- Stiff plate inside a car armrest's pad. It backs the foam and takes the screws that hold the pad together.
- Heights run from the deck it stands on toward the elbow; x runs forward from the rear screws.
- Foam seat: a rim face at 3.5 mm, 328 × 160 mm overall. From 18 mm inside the edge it rises at 45° to a platform at 11 mm.
- A 1 mm skin wraps the edge and folds 16 mm under it, above the deck.
- Six 4.2 mm thread-forming screws come up through the deck: x = 0 and 110, 40 mm each side of centre; x = 199, 14.5 mm each side. Their tips reach 8.5 mm at the first four and 9 mm at the last two.
- Beams of a neighbour stand 8 mm up through the deck, 19 mm wide, centred at x = 22.5 and 87.5, across the middle 118 mm at the deck; their ends slope in at 45° to 102 mm at the top.
- 500 N elbow load; up to 90 °C. 120,000 a year.

This plate has to stay stiff at 90 °C and hold thread-forming screws, so it is moulded in PC-ABS with a straight pull.

The wall is 2.5 mm and follows the foam seat. That makes a dish, open toward the deck, which is stiffer than a flat plate. At the edge the flange ends 1 mm above the deck, just the room for the folded skin, and its outer corner is rounded to 2.5 mm so that the vinyl bends gently.

Ribs 1.3 mm thick cross the dish both ways and stand on the deck, so an elbow's load goes straight down. They run through the rows of screw bosses and tie them together. Where the neighbour's beams come up, the ribs are cut away, and the floor still clears the beams by 0.5 mm.

The bosses are 8.4 mm across with 3.3 mm pilots. The screws grip 8.5 to 9 mm, about two diameters with the point counted. A deeper hole would break through into the foam.

The part in CadQuery (millimetres):

```python
"""Pad substrate.

Here z = 0 lies 22 mm above the deck and z runs down to it; x = 0 lies 100 mm ahead of the rear screws.
"""

from itertools import accumulate
from math import cos, dist, radians, sin, tan
import cadquery as cq

WALL, RIB, DRAFT, RIB_DRAFT = 2.5, 1.3, 1, 0.6
LONG_SCREW_L = 19
PILOT_D = 3.3
BOSS_D = 8.4
TIP_ROOM = 0.9
PAD_HALF = [(-159, 0), (-158.5, 36), (-156, 60), (-147.5, 72), (-133, 77.5), (-110, 79.5), (-50, 81), (20, 80.5), (92, 78),
            (132, 75), (149, 70), (162.5, 61), (168.5, 48), (170.5, 24), (171, 0)]
WIDEST = 18.5
SEAM = 22
SKIN_T = 1
DISH_Z, DISH_INSET = 11, 19
DECK_T = 2
DECK = SEAM + DECK_T
CHANNEL_Z = 35.5
FLOOR_RIBS_X = (-145, -125, -100, -52, -35, 10, 28, 46, 64, 81.5)
BEAMS = (-8.5, -3, 3, 8.5)
BEAM_Y = 61
CHANNEL_SEAT = CHANNEL_Z - 3.5
WELL_SCREWS = [(x, y) for x in (-100, 10) for y in (-40, 40)]
CHANNEL_SCREWS = [(99, y) for y in (-14.5, 14.5)]
PAD_SCREWS = WELL_SCREWS + CHANNEL_SCREWS
POSTS_X = (-77.5, -12.5)  # the centres of the neighbour's beams


def prism(outline, z0, z1, taper):
    """An outline raised or sunk from z0 to z1; it narrows on the way by taper."""
    body = outline.extrude(abs(z1 - z0), taper=taper)
    if z1 < z0:
        body = body.mirror("XY")
    return body.translate((0, 0, z0))


def pegs(points, d, z0, z1, taper=RIB_DRAFT):
    """Bosses or cored holes, d across at z0."""
    return prism(cq.Workplane("XY").pushPoints(points).circle(d / 2), z0, z1, taper)


def rib(x0, x1, y0, y1, z0, z1, thick=RIB):
    """A rib along x or y, from its root at z0 to its top at z1."""
    width = thick + abs(z1 - z0) * tan(radians(RIB_DRAFT))
    outline = cq.Workplane("XY").pushPoints([((x0 + x1) / 2, (y0 + y1) / 2)]).rect(x1 - x0 + width, y1 - y0 + width)
    return prism(outline, z0, z1, RIB_DRAFT)


def pad_outline(z, inset):
    rear, front, wide = PAD_HALF[0][0], PAD_HALF[-1][0], max(y for _, y in PAD_HALF)
    mid, kx, ky = (rear + front) / 2, 1 - 2 * inset / (front - rear), 1 - inset / wide
    run = list(accumulate(map(dist, PAD_HALF, PAD_HALF[1:]), initial=0))
    side = cq.Edge.makeSpline(
        [cq.Vector(mid + (x - mid) * kx, y * ky, z) for x, y in PAD_HALF],
        tangents=[cq.Vector(0, ky, 0), cq.Vector(0, -ky, 0)],
        parameters=run,
        scale=False,
    )
    return cq.Wire.assembleEdges([side, side.mirror("XZ")])


def shoulder(depth):
    """The pad's round edge toward the deck."""
    r = SEAM - WIDEST - depth
    turns = [radians(a) for a in (0, 20, 40, 60, 80)]
    outlines = [pad_outline(WIDEST + r * sin(t) / sin(turns[-1]), depth + r * (1 - cos(t))) for t in turns]
    return cq.Workplane(obj=cq.Solid.makeLoft(outlines))


def dish(depth):
    """The substrate's sunken middle, with walls at 45 degrees."""
    inset, z = DISH_INSET + 1.4 * depth, DISH_Z + depth
    outlines = [pad_outline(h, inset + WIDEST - h) for h in (z, SEAM + 1)]
    return cq.Workplane(obj=cq.Solid.makeLoft(outlines, True))


def beam_room():
    """The way for the neighbour's beams through the deck and the substrate's ribs."""
    outline = (
        cq.Workplane("XY")
        .pushPoints([(x, 0) for x in POSTS_X])
        .rect(BEAMS[-1] - BEAMS[0] + 4, 2 * (BEAM_Y + 1.5))
    )
    return prism(outline, DECK + 1, DISH_Z, DRAFT)


def substrate_pilots():
    return pegs(PAD_SCREWS, PILOT_D, SEAM, CHANNEL_SEAT - LONG_SCREW_L - TIP_ROOM)


floor = DISH_Z + WALL
ribs = cq.Workplane("XY")
for x in (*FLOOR_RIBS_X[2:-1], CHANNEL_SCREWS[0][0]):
    ribs = ribs.union(rib(x, x, -70, 70, floor - 1, SEAM))
for _, y in WELL_SCREWS[:2] + CHANNEL_SCREWS:
    ribs = ribs.union(rib(-150, 165, y, y, floor - 1, SEAM))
ribs = ribs.intersect(dish(WALL / 2)).cut(beam_room())

substrate = (
    shoulder(SKIN_T)
    .union(dish(0).intersect(cq.Workplane("XY").box(400, 200, WIDEST + 1, centered=(True, True, False))))
    .cut(dish(WALL))
    .union(ribs)
    .union(pegs(PAD_SCREWS, BOSS_D, floor, SEAM))
    .cut(substrate_pilots())
)

result = substrate
```
